The open top of a drone's float needs a watertight deck. The hull's edge follows x = −7 − 42(1 − u¹⁴) on the inner side and x = 7 + 125(1 − u^2.6) on the outer, with u = |y|/578, in mm from the float's middle. Below the edge the hull's sides lean in by about 0.05 mm per mm, and its flat ends, 14 mm wide, by 0.07. The other float is this one turned end for end, and one deck must suit both. A service opening of 98 x 176 mm, with 12 mm corners, is centred at (41, 0). Round it, 6 mm bosses come up at x = −16 and 98, y = ±32 and ±96, and at (41, ±96). M5 screws at x = 9 and 73, y = ±148, clamp mounting bars through the deck to frames below. M12 fittings sit at (−8, ±445). A hard landing puts about 670 N through the bars. Sun and salt water are constant, and forty are needed a year.

The deck is a shallow lid about 1.17 m long, and forty a year suit thermoforming over one simple tool. ASA stands up to sun and sea water. The sheet is drawn over the outside of the form, so the tool sets the inner faces, which are the ones that meet the hull.

A 12 mm skirt laps over the hull's edge, with 0.2 mm for adhesive at the top of the sides. That gives a long bond line where a butt joint would have only the hull wall's edge. The skirt leans out by 0.06 mm per mm, about 3.4°, which frees it from the tool. The hull leans the other way, so the gap opens to 0.2 + 12 × (0.06 + 0.05) = 1.5 mm at the skirt's lower edge. At each end the skirt is rounded and the hull flat, and the gap in the middle is 3.2 mm at the top and 4.8 mm at the bottom. The joint therefore needs a paste adhesive for ASA that fills gaps of 5 mm, with enough of it to fill the ends; a thin one would let water in.

The wall is 1.3 mm. It needn't carry the landing load in bending, because the M5 screws pass through 5.5 mm holes and clamp the deck between bar and frame. The opening and all holes are routed afterwards, 6.6 mm for the bosses and 12.2 mm for the fittings. All are symmetrical about mid-length, so one part fits both floats.

The model, in CadQuery:

```python
"""Float deck."""

import math
import cadquery as cq

CLEAR = {3: 3.4, 4: 4.5, 5: 5.5, 6: 6.6, 8: 9, 10: 11}  # ISO 273 medium
GLAND_HOLE = 12.2
BEAM_Y = 148
FLOAT_HALF = 578
FLOAT_WALL = 1.3
STEM = 7
FLOAT_OUT = 125
FLOAT_IN = 42
SKIRT = 12
BOND = 0.2
RACK_MID = 41
RACK_BOLT = 32
LID_OPENING = (98, 176, 12)
LID_STOP = 6
LID_SCREWS = [(x, y) for x in (-57, 57) for y in (-96, -32, 32, 96)] + [(0, -96), (0, 96)]
DECK_GLAND = (-8, 445)


def grid(size, at=(0, 0)):
    return [(at[0] + i * size[0] / 2, at[1] + j * size[1] / 2) for i in (-1, 1) for j in (-1, 1)]


def holes(d, spots, low, high):
    return cq.Workplane("XY", origin=(0, 0, low)).pushPoints(spots).circle(d / 2).extrude(high - low)


def slab(size, low, high, at=(0, 0)):
    """A rounded rectangle (width, length, corner radius), extruded."""
    width, length, radius = size
    return (
        cq.Workplane("XY", origin=(*at, low))
        .rect(width, length)
        .extrude(high - low)
        .edges("|Z")
        .fillet(radius)
    )


def float_lines(y):
    """The inner side and the outer side at a station."""
    u = min(abs(y) / FLOAT_HALF, 1)
    return -STEM - FLOAT_IN * (1 - u**14), STEM + FLOAT_OUT * (1 - u**2.6)


def float_stations(half):
    return [half * (0.3 * k / 15 + 0.7 * math.sin(k / 15 * math.pi / 2)) for k in range(-15, 16)]


def deck_outline(z, out):
    sides = []
    for k, way in ((0, -1), (1, 1)):
        points = [cq.Vector(float_lines(y)[k], y, z) for y in float_stations(FLOAT_HALF)]
        slopes = [math.copysign(1, p.y) * (p.x - float_lines(abs(p.y) - 1)[k]) for p in points]
        sides.append([p + cq.Vector(1, -s, 0).normalized() * (way * out) for p, s in zip(points, slopes)])
    noses = [
        cq.Edge.makeThreePointArc(sides[0][i], cq.Vector(0, way * (FLOAT_HALF + out + 3), z), sides[1][i])
        for i, way in ((0, -1), (-1, 1))
    ]
    return cq.Wire.assembleEdges([cq.Edge.makeSpline(sides[0]), noses[1], cq.Edge.makeSpline(sides[1]), noses[0]])


def deck_form(wall=0, skirt=SKIRT):
    """A shallow lid whose skirt laps over the hull; without a wall, the room inside it."""
    levels = [(-skirt, BOND + wall + 0.06 * skirt), (0.1 * wall, BOND + wall)] + [(wall, BOND + 0.1 * wall)] * bool(wall)
    return cq.Workplane(obj=cq.Solid.makeLoft([deck_outline(*level) for level in levels], True))


LID_SPOTS = [(RACK_MID + x, y) for x, y in LID_SCREWS]
RACK_SPOTS = grid((2 * RACK_BOLT, 2 * BEAM_Y), (RACK_MID, 0))
DECK_GLANDS = [(DECK_GLAND[0], way * DECK_GLAND[1]) for way in (-1, 1)]

deck = (
    deck_form(FLOAT_WALL)
    .cut(deck_form(0, SKIRT + 1))
    .cut(slab(LID_OPENING, -1, 3, (RACK_MID, 0)))
    .cut(holes(LID_STOP + 0.6, LID_SPOTS, -1, 3))
    .cut(holes(CLEAR[5], RACK_SPOTS, -1, 3))
    .cut(holes(GLAND_HOLE, DECK_GLANDS, -1, 3))
)

result = deck
```
